Behind a moving robot base, an energy chain rolls to and fro with its lower run lying flat. It needs a surface to lie on and an anchor for its fixed end.

Zero is the left pair of screws, on the chain's centre line:

- Two frame bars, 60 mm wide, centred at x 0 and 330, each with M4 threads at y ±20.
- The chain is 48 mm wide. Its end bracket sits at x 85, with countersunk M4 screws at y ±10 from above, which reach 7 mm below the bracket.
- The lower run reaches to about x 225.
- Chain and cables weigh about 1 kg.
- Only 6 mm is free between the bars' top and the bench, and thin sensor leads cross there.

The top must be smooth, without screw heads in the chain's way. One per machine, 40 machines a year.

A flat strip is enough, so there is nothing to bend: I laser cut it from 3 mm mild steel and paint it. It is 350 x 60 mm, which reaches 10 mm past the screws on each bar and leaves 6 mm beside the chain.

Between the bars it spans 270 mm. Under 10 N in the middle it sags by 10 x 270³ / (48 x 210,000 x 135) = 0.14 mm, so it needs no folded edges.

The chain's bracket is screwed from above. Tapped, the 3 mm sheet would give four turns of M4 thread, which would hold this light chain. I still use clinch nuts: their thread is no longer, about 2.9 mm, but it is hardened, and there is nothing to tap. Two 5.4 mm holes take them, pressed in from below. The nuts stand down 2 mm and the screw tips 4 mm, which leaves 2 mm to the bench. The four holes for the bars lie at the shelf's ends, beyond the stretch on which the chain rolls.

The part in build123d (millimetres):

```python
"""Chain shelf. The chain's lower run lies on it.

The brief's zero, between the left pair of screws, is at x = -130, y = 282 here; z = 0 is the underside.
"""

from build123d import *

CLEAR = {2.5: 2.9, 3: 3.4, 4: 4.5, 5: 5.5, 6: 6.6, 8: 9}
BAR_X = (-130, 200)
CHAIN_Y = 282
CHAIN_SCREW_Y = 10
CHAIN_END_X = (-45, -22)  # the chain's fixed end, on the shelf, and its moving end, which is not used here
SHELF_W, SHELF_T, SHELF_END, SHELF_SCREW_Y = 60, 3, 10, 20
CLINCH_HOLE = 5.4
DOWN = (Align.CENTER, Align.CENTER, Align.MAX)


def on_top(z, *points):
    return [Pos(x, y, z) for x, y in points]


def drilled(places, d, depth):
    with Locations(*places):
        Cylinder(d / 2, depth, align=DOWN, mode=Mode.SUBTRACT)


def moved_to(at, points):
    return [(at[0] + x, at[1] + y) for x, y in points]


CHAIN_SCREWS = [(0, -CHAIN_SCREW_Y), (0, CHAIN_SCREW_Y)]
SHELF_SCREWS = [(x, CHAIN_Y + s * SHELF_SCREW_Y) for x in BAR_X for s in (-1, 1)]

with BuildPart() as shelf:
    with BuildSketch():
        with Locations((sum(BAR_X) / 2, CHAIN_Y)):
            RectangleRounded(BAR_X[1] - BAR_X[0] + 2 * SHELF_END, SHELF_W, 4)
    extrude(amount=SHELF_T)
    drilled(on_top(SHELF_T, *SHELF_SCREWS), CLEAR[4], SHELF_T)
    drilled(on_top(SHELF_T, *moved_to((CHAIN_END_X[0], CHAIN_Y), CHAIN_SCREWS)), CLINCH_HOLE, SHELF_T)

result = shelf.part
```
